Beside the door opening of a vacuum coating chamber, on the hinge side, an upright 1,067 mm long joins the floor plate to the roof plate; one is needed per chamber, 20 a year. From the chamber's centre line, the opening must stay clear to 280 mm, the plates end at 312 mm, the door's O-ring runs at 296 mm, and a 6 mm side wall meets the upright's back with its inner face at 280 mm. Two hinge lugs, 25 mm high, sit on the outer side, 142 and 859 mm above the lower end; a door of about 85 kg, centred 380 mm from its pins, pulls at the upper one with 85 × 9.81 × 380 / 717 = 440 N, and under vacuum up to half the door's 65 kN presses on the front face, while metal vapour reaches the inner side.

The front face has to seal, so it fills the whole width from 280 to 312 mm. The O-ring then runs down its middle, with 16 mm on either side.

The seal line lies 10 mm beyond the side wall that backs the upright, so the door tries to bend its outer part backward past that wall. The load is 32,500 / 1,067 = 30 N per millimetre of height. On a depth of 20 mm this gives 30 × 10 / (20² / 6) = 4.5 MPa. The 20 mm also give each hinge lug a long weld.

Flat bar in stainless 304 suits this: it welds to the chamber and can be wiped clean of film. It is sawn 2 mm too deep. The front is milled after welding, in one plane with the edges of floor and roof, because the welds would otherwise leave steps under the O-ring. No hole is drilled in it, so it has no leak path of its own.

The seams at its two ends are another matter, because the O-ring crosses them. On square ends a TIG weld reaches only 2 to 3 mm deep, milling takes 2 mm of it, and air can creep through under the O-ring. So the front edge of each end has a bevel of 6 mm at 45° on the sawn bar. Filled with weld, it keeps 4 mm after milling, and the program draws these 4 mm.

CAD program (OpenSCAD, mm):

```openscad
// Hinge jamb, standing on its lower end. x runs inward from the outer side,
// 312 mm from the chamber's centre line; y runs back from the milled front.

$fn = 96;

INSIDE_H = 1067;
FACE_X = 312;
CHEEK_X = 280;
JAMB_T = 20;
BEVEL = 4;  // for the end welds: 6 on the sawn bar, less 2 milled off the front

module hinge_jamb() {
    // Side view in (y, z), bevelled at the front edge of each end
    rotate([90, 0, 90])
        linear_extrude(height = FACE_X - CHEEK_X)
            polygon([[BEVEL, 0], [JAMB_T, 0], [JAMB_T, INSIDE_H],
                     [BEVEL, INSIDE_H], [0, INSIDE_H - BEVEL], [0, BEVEL]]);
}

hinge_jamb();
```
